When power fails, a crew member tilts a robot's water monitor by a 70 mm hand knob, and this part holds the knob's shaft out where a hand can reach it. The datum is the flat rear face of a gear head, which has four M4 screws on a 41 mm circle. The gear head's hollow shaft, 20 mm across, turns flush with that face, with 0.1 mm of end play either way, and is coupled to the knob's shaft, which rises toward the knob at 11.6°. The shaft starts there, 14 mm thick up to 162.7 mm and 10 mm thick beyond; the knob's back is at 176 mm and the middle of its grip at 220 mm. The shaft must turn freely and not come out with the knob. A gloved hand may push sideways on the knob with 200 N, and the place is wet. Thirty are needed a year.

The side push governs: 200 N at the grip's middle is 214 mm from the flange, so 43 N m. A tube of 20 mm outside and 15 mm inside has 537 mm³, which gives 80 MPa, well within 6061-T6.

Flange and tube are turned from one 50 mm bar, held against a centre because of the length. At 30 a year the swarf matters less than a weld that would pull the tube crooked. It is anodised against the wet.

The 15 mm bore is deep drilled from the flange and leaves 0.5 mm all round the shaft. It stops at 163 mm. The last 12 mm are bored 10.1 mm, and this land does two jobs: it guides the shaft close to the knob, and it stops the shaft's 14 mm shoulder from coming out. The tube ends at 175 mm, 1 mm short of the knob. The flange is 6 mm thick, with four 4.5 mm holes.

With the 15 mm bore alone, the flange would lie on the end of the gear head's turning hollow shaft, from 15 to 20 mm across, with no gap, and would rub; so the face toward the gear head has a recess 22 mm across and 1 mm deep, which leaves 0.9 mm at the worst end play. Water that creeps in past the land runs down to the gear head, and in frost it could lock the shaft if it couldn't get out; a groove 6 mm wide and 2 mm deep in the same face, from the bore to the rim between the two lower screws, drains it. A groove of 3 by 1 mm would hold some 20 mm of water by surface tension, more than the 17 mm down to the rim; this one holds 10 mm, which stays clear of the recess. The screws let the flange on four ways round, so it must be fitted with the groove down.

The 0.5 mm round the shaft and the recess are narrow enough to hold water too, drain or not. The shaft therefore goes in thickly coated with a waterproof grease that stays soft in frost, so that it fills both; the groove is left open.

The recess leaves 5 mm of flange, and the groove 4 mm. The side push, tilting the tube about the flange's rim, pulls up to 590 N on one screw, 10.5 mm out from the tube. Over a quarter of the tube's girth that bends the flange to about 100 MPa, which 6061-T6 bears too.

CAD program (build123d, mm):

```python
"""Knob tube."""

from math import cos, dist, radians, sin
from build123d import *

CLEAR = {4: 4.5, 5: 5.5, 6: 6.6, 8: 9, 10: 11, 12: 13.5, 16: 18}
BARREL_D = 50
CAP_PCD = 41
CAP_T = 6
SHAFT_D = 10
KNOB_TUBE_L = 175
DOWN = (Align.CENTER, Align.CENTER, Align.MAX)
Z = Vector(0, 0, 1)


def at(point, way=Z, x=None):
    """A place whose z points the given way."""
    return Location(Plane(origin=point, x_dir=x, z_dir=way))


def polar(r, angle):
    return r * cos(radians(angle)), r * sin(radians(angle))


def circle_of(count, pcd, start=0, centre=(0, 0)):
    return [(centre[0] + x, centre[1] + y) for x, y in (polar(pcd / 2, start + 360 * k / count) for k in range(count))]


def on(z, points, way=Z):
    return [at((x, y, z), way) for x, y in points]


def along(a, b, s, inset=0):
    """The point s from a toward b, and inset to the left."""
    u, v = ((q - p) / dist(a, b) for p, q in zip(a, b))
    return a[0] + s * u - inset * v, a[1] + s * v + inset * u


def outline(points, radii=0):
    """A face inside the points. A third number is the radius of the arc that arrives there; radii round the corners."""
    with BuildSketch() as sketch:
        with BuildLine():
            for a, b in zip(points, [*points[1:], points[0]]):
                RadiusArc(a[:2], b[:2], b[2]) if len(b) > 2 else Line(a[:2], b[:2])
        make_face()
        for point, r in zip(points, radii if isinstance(radii, list) else [radii] * len(points)):
            if r:
                fillet(sketch.vertices().sort_by_distance((*point[:2], 0))[0], r)
    return sketch.sketch


def turned(steps, edge=0.5):
    """The half section of a round piece from (diameter, z), anticlockwise, with its square outside edges chamfered."""
    points, out = [(s[0] / 2, *s[1:]) for s in steps], []
    for a, b, c in zip([points[-1], *points], points, [*points[1:], points[0]]):
        p, q = Vector(b[:2]) - Vector(a[:2]), Vector(c[:2]) - Vector(b[:2])
        square = len(b) == len(c) == 2 and abs(p.dot(q)) < 1e-6 and p.cross(q).Z > 0
        if edge and square and b[0] > 0 and min(p.length, q.length) > 2.5 * edge:
            out += [along(b, a[:2], edge), along(b, c, edge)]
        else:
            out.append(b)
    return Plane.XZ * outline(out)


def bore(places, d, depth):
    with Locations(*places):
        Cylinder(d / 2, depth, align=DOWN, mode=Mode.SUBTRACT)


CAP_SCREWS = circle_of(4, CAP_PCD, 45)

with BuildPart() as tube:
    revolve(turned([(SHAFT_D + 0.1, 0), (BARREL_D, 0), (BARREL_D, CAP_T), (20, CAP_T), (20, KNOB_TUBE_L), (SHAFT_D + 0.1, KNOB_TUBE_L)]))
    bore([at((0, 0, 0), -Z)], 15, KNOB_TUBE_L - 12)
    bore([at((0, 0, 0), -Z)], 22, 1)  # clear of the gear head's turning shaft
    Box(BARREL_D, 6, 2, align=(Align.MIN, Align.CENTER, Align.MIN), mode=Mode.SUBTRACT)  # drain groove, fitted pointing down
    bore(on(CAP_T, CAP_SCREWS), CLEAR[4], CAP_T)

result = tube.part
```
